Staff steer a camera by a grip under its front, and this piece carries the grip from the camera's mounting plate behind. Datum is the middle of the camera's front face, y rearward, z up. The plate's rear face lies at y 89 and spans z ±19; two M4 screws come through it from the front at x ±9, z −4. Behind is a hinge: ears 41 mm apart, and between them a round head reaching forward to y 102. The grip, 21 mm thick with a 29 mm collar, has an M10 stud 13.5 mm long. It seats at y −25, z −53 and leans 25° forward on its way down, 156 mm long. The camera's underside lies at z −36 at the front, −39 at y 18, −41 at y 50 and −27 at y 86. Users may pull 100 N at the grip's end. One per cart, 400 yearly.

The arm has to come down behind the camera, pass under it and meet the grip at an angle. One side profile does all of that, so it is milled from 6061-T6 plate, 34 mm wide. That leaves 3.5 mm to the hinge ear on each side.

The upright part is 10 mm thick and ends 3 mm short of the hinge head. The grip's end lies 255 mm from it at the plate's lower edge, so 100 N bends it with up to 25.5 N m: on 34 x 10 mm that is 45 MPa. The arm is thinnest just forward of its lower bend, at 8.4 mm: there the lever is 236 mm and the stress 59 MPa, still far below the alloy's yield of about 240 MPa. Pulled forward or back, the two M4 screws see at most about 1,130 N each and engage 8.5 mm of thread, which is cut right through.

A sideways pull is held by two dowels. 100 N acts 190 mm below the screws and twists the arm on the plate with 19 N m; two screws 18 mm apart, each clamping with about 3,750 N, hold only some 10 N m by friction (at 0.15). With the screws alone the arm would slip within the play of their holes and could work loose. So two hardened 4 mm dowels, 12 mm long, are pressed 6 mm deep into the arm at x ±9, z −13. They take about 1,010 N each, which is 42 MPa on the walls of their holes; across these holes the upright part sees 56 MPa in bending. The plate's designer is asked for the mating holes, right through the plate: a round one of 4.02 mm at x −9, and at x 9 a slot 4.02 mm high and 5 mm long, so that the spacing need not match exactly. The dowels stand 6 mm proud and the hinge head leaves only 3 mm, so the arm goes onto the plate before the head goes between the ears.

Under the camera the top face follows the shell, at least 1 mm clear. Toward the front the arm thickens to about 16 mm along the stud, enough for its 13.5 mm. The seat is cut at the grip's 25° and is 30 mm long, to carry the 29 mm collar. The arm is tumbled and powder coated, since hands touch it. The dowels' holes are plugged for the coat, and the dowels pressed in after it.

The model, in build123d:

```python
"""Handle arm."""

from math import acos, sin, tan
from build123d import *

WALL = 3
TILT_POSE = 25
CAMERA_STEP = [(37, 306, -40, 37, 61, 35), (40, 315, -40.6, 37.6, 61.6, 35)]
CAMERA_FRONT = [(0, 294, -36, 30, 40, 30), (18, 304, -39, 35, 58, 34), *CAMERA_STEP, (50, 316, -41, 38, 62, 35)]
CAMERA_REAR = [CAMERA_FRONT[-1], (86, 303, -27, 28, 44, 24)]
CAMERA_DEEP = CAMERA_REAR[1][0]
GROMMET_LIP = 1.5
BENCH_Y = (28, CAMERA_DEEP - WALL - GROMMET_LIP)
MOUNT_Y = (BENCH_Y[1], BENCH_Y[1] + 7.5)
MOUNT_SINK = 4
ARM_W = 34
ARM_T = 10
HANDLE_AT = (-25, -53)
DOWN = (Align.CENTER, Align.CENTER, Align.MAX)
X = Vector(1, 0, 0)
Y = Vector(0, 1, 0)
FLIP = Rot(180, 0, 0)
SIDES = (-1, 1)


def path(points, close=False):
    """Lines through points (x, y), with a tangent arc at each (x, y, radius)."""
    spots, corners = [Vector(*p[:2]) for p in points], []
    for k, p in enumerate(points):
        if len(p) < 3 or not p[2]:
            corners.append([spots[k]])
            continue
        a, b = (spots[k - 1] - spots[k]).normalized(), (spots[(k + 1) % len(spots)] - spots[k]).normalized()
        half = acos(a.dot(b)) / 2
        corners.append([spots[k] + a * (p[2] / tan(half)), spots[k] + (a + b).normalized() * (p[2] / sin(half) - p[2]), spots[k] + b * (p[2] / tan(half))])
    edges = []
    for here, there in zip(corners, corners[1:] + corners[:close]):
        if len(here) == 3:
            edges.append(Edge.make_three_point_arc(*here))
        if (there[0] - here[-1]).length > 1e-5:
            edges.append(Edge.make_line(here[-1], there[0]))
    return Wire(edges)


def outline(points, inset=0):
    rim = path(points, close=True)
    face = Face(rim.offset_2d(-inset, Kind.INTERSECTION if inset > 0 else Kind.ARC) if inset else rim)
    return face if face.normal_at().Z > 0 else -face


def across(axis, at):
    """The sketch plane square to an axis. Its coordinates are y, z for X; x, z for Y; x, y for Z."""
    return Plane.YZ.offset(at) if axis == X else Plane.XZ.offset(-at) if axis == Y else Plane.XY.offset(at)


def prism(shape, axis, start, end, mode=Mode.ADD, draft=0):
    """Extrudes an outline or a sketch along an axis; with draft it narrows from start to end."""
    with BuildSketch(across(axis, start)) as flat:
        add(outline(shape) if isinstance(shape, list) else shape)
    way = axis * (1 if end > start else -1)
    if not draft:
        return extrude(flat.sketch, amount=abs(end - start), dir=way, mode=mode)
    solid = Solid.extrude(flat.sketch.face(), way * abs(end - start))
    walls = [f for f in solid.faces() if abs(f.normal_at().dot(way)) < 0.5]
    return add(solid.draft(walls, Plane(axis * start, z_dir=way), draft), mode=mode)


def facing(point, way):
    """The seat of a screw or the mouth of a hole; way points out of the work."""
    return Location(Plane(Vector(point), z_dir=way))


def sunk(places, depth):
    return [p * Pos(0, 0, -depth) for p in places]


def bore(places, d, depth):
    with Locations(*places):
        Cylinder(d / 2, depth, align=DOWN, mode=Mode.SUBTRACT)


ARM_SCREWS = [facing((s * 9, MOUNT_Y[0] + MOUNT_SINK, -4), -Y) for s in SIDES]
HANDLE_SEAT = Location((0, *HANDLE_AT), (-TILT_POSE, 0, 0))


def arm_side():
    seat, y = [tuple((HANDLE_SEAT * Pos(0, s * 15, 0)).position)[1:] for s in SIDES], MOUNT_Y[1]
    return [*seat, (52, -54, 20), (y + ARM_T, -36, 10), (y + ARM_T, 8), (y, 8), (y, -31, 8.5), (52, -44, 12), (0, -38.5), (-33, -38.5, 3)]


ARM_TAPS = sunk(ARM_SCREWS, MOUNT_Y[1] - MOUNT_Y[0] - MOUNT_SINK)
ARM_PINS = [facing((s * 9, MOUNT_Y[1], -13), -Y) for s in SIDES]  # dowels, against a sideways pull on the grip

with BuildPart() as arm:
    prism(arm_side(), X, -ARM_W / 2, ARM_W / 2)
    bore([HANDLE_SEAT * FLIP], 10, 22)
    bore(ARM_TAPS, 4, ARM_T)
    bore(ARM_PINS, 3.97, 6)  # reamed tight for 4 mm dowels

result = arm.part
```
